Please design the wheel that takes the motor's drive in a servo gearbox. It must turn 5.31 times slower than the motor.

The motor pinion has 13 teeth of module 0.3, 20° pressure angle, shifted out by 0.4 module, and stands 12.3 mm from the wheel's axis. The wheel is carried by a second pinion on the same axis, whose turned-down end it must grip. That end has 14 teeth of module 0.4, shifted by 0.4, cut to 5.9 mm across and 1.6 mm long, under a shoulder. With z = 0 at the shoulder, a 7 mm shim lies at −1.6, the motor pinion spans −2.5 to 0.2, and other gears turn from 0.3 mm above the shoulder upward. The nearest fixed wall stands 10.78 mm from the axis.

The motor stalls at 41 mN m and runs free at 13,700 rpm. Grease is present. We build 3,000 a year.

The ratio calls for 13 × 5.31 = 69 teeth. They are shifted in by 0.4 module to match the pinion, which keeps the centres at 12.3 mm. The tips then measure 21.06 mm across and pass the wall with 0.25 mm to spare.

At motor stall the teeth carry 0.041 / 0.00195 = 21 N, little for steel. But the small pinion meets them at up to 13,700 rpm, so the wheel is 16MnCr5, hobbed and case-hardened against wear.

It is a plain disc 1.5 mm thick. That fits the 1.6 mm stub and leaves 0.1 mm above the shim. The broached hole copies the stub's tooth flanks, so the drive goes through 14 teeth and not through friction. Across the lands it is 0.02 mm under size, which is enough to hold the wheel, since shoulder and shim keep it captive. It is ground flat after hardening.

The model, in build123d:

```python
"""First wheel. Its lower face is z = 0; its upper face, at z = 1.5, meets the pinion's shoulder."""

import math
from collections import namedtuple
from build123d import *

Gear = namedtuple("Gear", "module teeth shift")
PRESSURE_ANGLE, BACKLASH = 20, 0.015  # degrees; mm off the thickness of each gear's teeth
FIRST_WHEEL = Gear(0.3, 69, -0.4)
FIRST_PINION = Gear(0.4, 14, 0.4)
Pinion = namedtuple("Pinion", "gear face stub stub_d minor_d press closure")
PINION_1 = Pinion(FIRST_PINION, 2.4, 1.6, 5.9, 5.2, 0.02, 0.02)  # its wheel is captive between shoulder and shim
WHEEL_1_T = 1.5


def tip_d(gear):
    return gear.module * (gear.teeth + 2 + 2 * gear.shift)


def root_d(gear):
    return gear.module * (gear.teeth - 2.5 + 2 * gear.shift)


def polar(radius, angle):
    return radius * math.cos(angle), radius * math.sin(angle)


def half_tooth(gear, radius):
    """Half the angle that an involute tooth takes up at that radius."""
    pressure = math.radians(PRESSURE_ANGLE)
    base = gear.module * gear.teeth / 2 * math.cos(pressure)
    here = math.acos(min(base / radius, 1))
    thickness = math.pi / 2 + 2 * gear.shift * math.tan(pressure) - BACKLASH / gear.module
    return thickness / gear.teeth + (math.tan(pressure) - pressure) - (math.tan(here) - here)


def gear_outline(gear):
    """Involute teeth with round roots, the first one on +X."""
    tip, root, pitch = tip_d(gear) / 2, root_d(gear) / 2, 2 * math.pi / gear.teeth
    foot = root + gear.module / 5
    radii = [foot + (tip - foot) * k / 4 for k in range(5)]
    with BuildSketch() as outline:
        with BuildLine():
            for at in (k * pitch for k in range(gear.teeth)):
                rising = [polar(r, at - half_tooth(gear, r)) for r in radii]
                falling = [polar(r, at + half_tooth(gear, r)) for r in reversed(radii)]
                Spline(rising)
                ThreePointArc(rising[-1], polar(tip, at), falling[0])
                Spline(falling)
                ThreePointArc(falling[-1], polar(root, at + pitch / 2), polar(foot, at + pitch - half_tooth(gear, foot)))
        make_face()
    return outline.sketch


def spline_hole(pinion):
    """Corners of a wheel's broached hole, which grips the lands of the pinion's stub."""
    gear, minor, major = pinion.gear, pinion.minor_d / 2, (pinion.stub_d - pinion.press) / 2
    radii = (minor, (minor + major) / 2, major)
    flank = [(r, half_tooth(gear, r)) for r in radii]
    tooth = [(r, -a) for r, a in flank] + [(major, 0)] + flank[::-1]
    return [polar(r, 2 * math.pi * k / gear.teeth + a) for k in range(gear.teeth) for r, a in tooth]


gear = FIRST_WHEEL
thickness = WHEEL_1_T
pinion = PINION_1

with BuildPart() as wheel:
    with BuildSketch():
        add(gear_outline(gear))
        Polygon(*spline_hole(pinion), align=None, mode=Mode.SUBTRACT)
    extrude(amount=thickness)

result = wheel.part
```
